A washing brush turns on two identical shaft ends, one in each end of its core tube, which has a 26 mm bore and a 4 mm cross hole 8 mm inside its end. Measured outward from the tube's end, a bearing of 10 mm bore, 26 mm outside and 8 mm width starts at 4 mm; a pulley of 8 mm bore, with an M3 set screw, sits from 14.5 to 25.5 mm, and a 1 mm disc is held against its outer face by an M3 x 6 screw on the axis. The drive gives 2 N m at peak, and its belt then pulls sideways with 140 N at 20.5 mm. Everything is wet, and 400 are needed a year.

Spray rules out plain steel, and 303 stainless turns cleanly, so each stub comes from bar with its diameters in line.

A 25.8 mm plug reaches 16 mm into the tube, with a 4 mm hole for a cross pin that carries the torque. A 29 mm collar stops against the tube's end. Next, a 14 mm shoulder touches only the bearing's inner ring, 4 mm out. The bearing seat is 10.01 mm for a light press fit.

The pulley's end is 7.98 mm, with a flat from 14 mm outward for the set screw. Bending is highest where it meets the bearing seat, 7.5 mm from the belt: 140 x 7.5 / 50 mm³ = 21 MPa, which is low. The stub ends level with the pulley at 25.5 mm, so the disc bears on both, and an M3 thread 7 mm deep takes the screw's 5 mm. Only one end drives, but one part serves both.

CAD program (build123d, mm):

```python
"""Brush stub."""

from build123d import *

LEAD_IN = 0.5
HEAD_Y = 372
BRUSH_D = 60
BRUSH_CORE = (30, 26)
BRUSH_Y = 368
BRUSH_PULLEY = (382.5, 393.5)
BRUSH_SHAFT = 8
SHAFT_FLAT = 3.5
STUB = [(0, -16), (12.4, -16), (BRUSH_CORE[1] / 2 - 0.1, -15.5), (BRUSH_CORE[1] / 2 - 0.1, 0), (14.5, 0), (14.5, 2), (7, 2), (7, HEAD_Y - BRUSH_Y), (5.005, HEAD_Y - BRUSH_Y), (5.005, 12.5), (4.5, 13),
        (BRUSH_SHAFT / 2 - 0.01, 13), (BRUSH_SHAFT / 2 - 0.01, BRUSH_PULLEY[1] - BRUSH_Y - LEAD_IN), (3.5, BRUSH_PULLEY[1] - BRUSH_Y), (0, BRUSH_PULLEY[1] - BRUSH_Y)]
STUB_PIN = -8
STUB_FLAT = 14


def outline(points):
    """A closed outline through points (u, v); a third number rounds that corner."""
    with BuildSketch(mode=Mode.PRIVATE) as sketch:
        corners = [p[:2] for p in points]
        turn = sum(a[0] * b[1] - b[0] * a[1] for a, b in zip(corners, corners[1:] + corners[:1]))
        Polygon(*(corners if turn > 0 else corners[::-1]), align=None)
        for u, v, radius in (p for p in points if len(p) == 3 and p[2] > 0):
            fillet(sketch.vertices().sort_by_distance((u, v, 0))[0], radius)
    return sketch.sketch


def across(axis, at):
    """The sketch plane square to an axis; its coordinates are the other two, in the order x, y, z."""
    return {"x": Plane.YZ.offset(at), "y": Plane.XZ.offset(-at), "z": Plane.XY.offset(at)}[axis]


def pad(sketch, axis, start, end, mode=Mode.ADD):
    """Extrudes a sketch, or an outline's points, along an axis from start to end."""
    sketch = outline(sketch) if isinstance(sketch, list) else sketch
    way = {"x": (1, 0, 0), "y": (0, 1, 0), "z": (0, 0, 1)}[axis]
    return extrude(across(axis, min(start, end)) * sketch, amount=abs(end - start), dir=way, mode=mode)


def pocket(sketch, axis, start, end):
    return pad(sketch, axis, start, end, Mode.SUBTRACT)


def turned(profile, mode=Mode.ADD):
    """Revolves a half section of points (radius, z) about z."""
    return revolve(Plane.XZ * outline(profile), Axis.Z, mode=mode)


def circles(d, spots=((0, 0),)):
    with BuildSketch(mode=Mode.PRIVATE) as sketch:
        with Locations(*spots):
            Circle(d / 2)
    return sketch.sketch


def frame_of(u0, u1, v0, v1, radius=0):
    return [(u0, v0, radius), (u1, v0, radius), (u1, v1, radius), (u0, v1, radius)]


def holes(d, spots, axis, start, end):
    """Holes along an axis; a tapped hole is drawn at the thread's major diameter."""
    return pocket(circles(d, spots), axis, start, end)


with BuildPart() as stub:
    turned(STUB)
    pocket(frame_of(SHAFT_FLAT, BRUSH_SHAFT, STUB_FLAT, 30), "y", -BRUSH_SHAFT, BRUSH_SHAFT)
    holes(4, [(0, STUB_PIN)], "x", -BRUSH_D, BRUSH_D)
    holes(3, [(0, 0)], "z", STUB[-1][1] - 7, STUB[-1][1])

result = stub.part
```
